This hub joins the magnet ring of a leg drive's motor to the gear shaft. The joint turns 25.3 times slower, so rotor inertia counts 640-fold in the leg.

Datum: rear face of the magnet ring; z toward the gears, in mm.

- Magnet ring: bore 88, from z 0 to 16.
- Shaft: hexagon 7.16 across flats, from z 0.5 to 10.5.
- The housing's bearing boss, 22 across, reaches back to z 13.
- An encoder ring, bore 15, outside 29, 2 thick, sits with its front face at z −1, concentric with the shaft.
- Inside it a 5 mm magnet on a separate spindle turns freely, from z −2.5 to 0.
- Peak torque 6.3 N m at up to 4,050 rpm.
- 2,000 a year.

Inertia decides this part, so it is a thin drum turned from 7075: 1.2 mm of wall under the magnets and a 2 mm web. At the boss the web sees 6,300 / (2π × 7.7² × 2) = 8.5 MPa. Twelve 12 mm holes in it cost no strength that matters, and take away 12 × 113 × 2 = 2,700 mm³, or 7.6 g.

The drum opens toward the gears, so the housing's bearing boss can reach inside it and the drive stays short. My own boss ends at z 10.5, 2.5 mm clear of that one.

A 7.2 mm hexagon drives without a key, and leaves 3.5 mm of boss at its corners. Behind the magnets a 1 mm collar gives them a stop. The seats are 0.06 under size for bonding.

On the back a short spigot, turned in line with the drum, centres the encoder ring. A 6.1 mm pocket through it leaves the spindle's magnet free.

The part in CadQuery (millimetres):

```python
"""Large rotor hub. A drum for the magnet ring, open toward the gears; a spigot on its back centres the code ring.
z = 0 is the front face of the drive's housing; the magnet ring's rear face, the brief's datum, lies at z = -42."""

import math
import cadquery as cq

BOND = 0.06  # gap for retaining compound, on the diameter
GAP = 0.5  # between faces that turn against each other
END_TURNS = 2
BOARD = 1.6
BOARD_GAP = 2.4

length = 48  # of the housing
hexagon = (7.2, 10)  # the sun shaft's end: across flats, length
stack = 16  # of the stator
HUB_HOLES = (12, 64, 12)  # in the rotor's web: count, circle, diameter
MAGNET_ROOM = 6.1  # the hub's pocket round the spindle's magnet
CODE_RING = (15, 29, 2)

board_front = -length + BOARD
stack_back = board_front + BOARD_GAP + END_TURNS
stack_front = stack_back + stack
hub_floor = stack_back + GAP

drum = (88 - BOND) / 2  # seat of the magnet ring
back, front, boss = stack_back - 1, hub_floor + hexagon[1], hexagon[0] + 0.5
spigot, end, pocket = (CODE_RING[0] - BOND) / 2, back - 1.5, MAGNET_ROOM / 2

hub = (
    cq.Workplane("XZ")
    .polyline([
        (pocket, end), (spigot, end), (spigot, back), (drum + 1, back), (drum + 1, stack_back), (drum, stack_back),
        (drum, stack_front), (drum - 1.2, stack_front), (drum - 1.2, back + 2), (boss, back + 2), (boss, front),
        (0, front), (0, hub_floor), (pocket, hub_floor),
    ])
    .close()
    .revolve(360, (0, 0, 0), (0, 1, 0))
)
hub = hub.faces("<Z").edges().chamfer(0.3)
hub = hub.faces(">Z").edges(cq.selectors.RadiusNthSelector(-1)).chamfer(0.3)

socket = (
    cq.Workplane("XY", origin=(0, 0, hub_floor))
    .polygon(6, 2 * hexagon[0] / math.sqrt(3))
    .extrude(front - hub_floor)
)

count, circle, diameter = HUB_HOLES
holes = (
    cq.Workplane("XY", origin=(0, 0, back))
    .polarArray(circle / 2, 180 / count, 360, count)
    .circle(diameter / 2)
    .extrude(2)
)

result = hub.cut(socket).cut(holes)
```
